Background: a syringe's barrel lies in two seats on a pump, and a bar across it keeps it there. 300 bars a year, no tooling.
- Two upright M4 studs, 27.5 mm either side of the centreline, end 137 mm above the bench. Finger nuts with an 8 mm collar press from above, with up to 250 N each, and need at least 3 mm of thread.
- Barrels of 6.6 to 50 mm lie on the centreline; their tops are 79 to 123.4 mm above the bench.
- Blocks at the studs' feet reach 78 mm up and leave 39 mm free between them.
- Along the barrel, one plate stands 8 mm behind the studs' axes and another 6 mm ahead. A barrel flange 2 mm thick must fit between the rear plate and the bar.
- The bar must slide freely and lift off without tools.

With a small barrel the bar is bent hardest in the middle: 250 x 27.5 = 6,900 N mm. A straight bar of 10 x 10 mm would see 41 MPa there. I give it a belly that makes it 18 mm high at the centre, which brings this down to 13 MPa. At the belly's root the 10 mm high part sees 250 x 9.5 / 167 = 14 MPa.

The belly is 36 mm wide at its root and fits between the blocks. On the largest barrels it would lift the nuts off the studs' ends, so above 40 mm the bar is turned over. On a 50 mm barrel its top is then at about 133.5 mm, and the nuts still have 3.5 mm of thread.

The outline is lasered from 10 mm acrylic that stands on edge, so the cut gives the belly for nothing. It leaves 3 mm behind the bar for the flange. The 4.5 mm stud holes are drilled from the edge, and the ends are rounded to 4 mm.

The part in OpenSCAD (millimetres):

```openscad
// Barrel clamp, drawn lying flat: y is up on the pump, from the underside of the bar's ends, and z runs along the barrel.
// It stands on edge: 0.2 N m on each nut give 14 MPa.

$fn = 96;
eps = 0.01;

SHEET = 10;
CLEAR_4 = 4.5;
STUD_Y = 27.5;
CLAMP_LENGTH = 68;
CLAMP_HEIGHT = 10;
CLAMP_RADIUS = 4;
// it hangs between the blocks at the studs' feet
BELLY_DEPTH = 8;
BELLY_WIDTH = 16;
BELLY_ROOT = 36;
BELLY_RADIUS = 3;

// The belly bears on the barrel; for barrels over 40 mm the clamp is turned over.
// The ends run past the length, to be cut square by the plan.
module clamp_blank(length) {
    end = length / 2 + 2 * BELLY_RADIUS;
    offset(r = -BELLY_RADIUS) offset(delta = BELLY_RADIUS)
        offset(r = BELLY_RADIUS) offset(delta = -BELLY_RADIUS)
            polygon([
                [-BELLY_WIDTH / 2, -BELLY_DEPTH], [BELLY_WIDTH / 2, -BELLY_DEPTH],
                [BELLY_ROOT / 2, 0], [end, 0], [end, CLAMP_HEIGHT],
                [-end, CLAMP_HEIGHT], [-end, 0], [-BELLY_ROOT / 2, 0]
            ]);
}

// The bar seen along y, with rounded ends and the stud holes.
module clamp_plan(length) {
    difference() {
        offset(r = CLAMP_RADIUS) offset(delta = -CLAMP_RADIUS)
            square([length, SHEET], center = true);
        for (x = [-STUD_Y, STUD_Y])
            translate([x, 0]) circle(d = CLEAR_4);
    }
}

intersection() {
    translate([0, 0, -eps])
        linear_extrude(SHEET + 2 * eps) clamp_blank(CLAMP_LENGTH);
    translate([0, CLAMP_HEIGHT + eps, SHEET / 2])
        rotate([90, 0, 0])
            linear_extrude(CLAMP_HEIGHT + BELLY_DEPTH + 2 * eps) clamp_plan(CLAMP_LENGTH);
}
```
